A robot's cables rise through the centre of its base reducer, past a gear sleeve that turns at about 1,000 rpm in grease. They need a fixed lining that keeps grease out and cables in.

Heights count from the reducer's lower face. The lining is held in a 60 mm bore, 40 mm deep, which then opens to 66 mm and forms a ledge; it enters from above. Up to 210 mm everything round it has a 66 mm bore. A 60 x 80 x 8 lip seal in the turret sits from 213 to 221 mm and turns round the lining at up to 29 rpm. A plastic bush, 54.1 mm across and 20 mm long, is pressed into each mouth before the turret goes on; its flange, 57 mm across, stands 4 mm proud of the end.

At assembly the turret's seal comes down over the top end, guided by a pilot that engages 15 mm before the parts seat. Load is only the cables' rubbing and twist. 400 a year.

A lip seal wants a smooth, round steel track, so the tube is C45, turned from tube stock, with the seal track and the press seat ground.

The bore is 54 mm, which holds both bushes. The outside is 62 mm along the middle and leaves 2 mm to the spinning sleeve. Both ends step down to 60 mm. The lower step rests on the ledge and sets the height, and its seat is 0.06 mm oversize for the press fit. Only those short lands need grinding.

The length is 225 mm. The top 4 mm is a cone that falls to 57 mm, so it opens the seal's lip instead of folding it. The tube ends 12 mm above the seal's underside, and the turret's pilot engages at 15 mm, so the seal is already centred when it meets the cone. The top bush's flange reaches the seal's underside sooner, at 16 mm, and the lip's edge, 3.6 mm further in, at 12.4 mm. The turret's flared mouth then still leaves the pilot almost 0.4 mm of play a side, but the flange is 1.5 mm a side smaller than the seal's track, so it slips through the lip without folding it. A much longer tube would touch the lip unguided.

The model, in build123d:

```python
"""J1 cable tube."""

from build123d import *

SEAL_LEAD = (1.5, 4)  # rise and length of the 20 degree cone that opens a seal's lip
TIGHT = 0.06


def outline(*points):
    """A closed sketch through corners (u, v), or (u, v, radius) where they are rounded."""
    area = sum(a[0] * b[1] - b[0] * a[1] for a, b in zip(points, points[1:] + points[:1]))
    with BuildSketch() as sketch:
        Polygon(*[p[:2] for p in points][::1 if area > 0 else -1], align=None)
        for p in points:
            if len(p) > 2:
                fillet(sketch.vertices().sort_by_distance((*p[:2], 0))[0], p[2])
    return sketch.sketch


def turned(plane, profile, mode=Mode.ADD):
    """Revolves a profile of (radius, height) corners, or a sketch, about the plane's normal."""
    sketch = profile if isinstance(profile, Sketch) else outline(*profile)
    revolve(Plane(plane.origin, plane.x_dir, -plane.y_dir).location * sketch, Axis(plane.origin, plane.z_dir), mode=mode)


def machine(*features):
    add([cutter for feature in features for cutter in feature.cutters()], mode=Mode.SUBTRACT)


BASE_TOP = 160
J1_SEAL = (60, 80, 8)
J1_TUBE_D, J1_TUBE_Z, J1_TUBE_SEAT = (62, 54), (BASE_TOP, 385), 40  # so short that the reducer's pilot is in before it meets the seal's lip


def chamfered(*points):
    """A profile whose corners (radius, height, size) are chamfered."""
    out = []
    for before, p, after in zip(points[-1:] + points[:-1], points, points[1:] + points[:1]):
        out += [tuple(Vector(p[:2]) + (Vector(q[:2]) - Vector(p[:2])).normalized() * p[2])[:2] for q in (before, after)] if len(p) > 2 else [p]
    return out


def tube_profile(sizes, length, seat_d, seat, track):
    """A cable tube: one end is pressed into its seat, the other is the track of a lip seal, with a cone that opens the lip."""
    outer, bore = sizes[0] / 2, sizes[1] / 2
    press = (seat_d + TIGHT) / 2
    return chamfered((bore, 0, 0.6), (press, 0, 0.6), (press, seat), (outer, seat), (outer, length - track), (seat_d / 2, length - track), (seat_d / 2, length - SEAL_LEAD[1]),
                     (seat_d / 2 - SEAL_LEAD[0], length), (bore, length, 0.3))


J1_TUBE = tube_profile(J1_TUBE_D, J1_TUBE_Z[1] - J1_TUBE_Z[0], J1_SEAL[0], J1_TUBE_SEAT, 18)


def make_turned(profile, *holes):
    with BuildPart() as part:
        turned(Plane.XY, profile)
        if holes:
            machine(*holes)
    return part.part


result = make_turned(J1_TUBE)
```
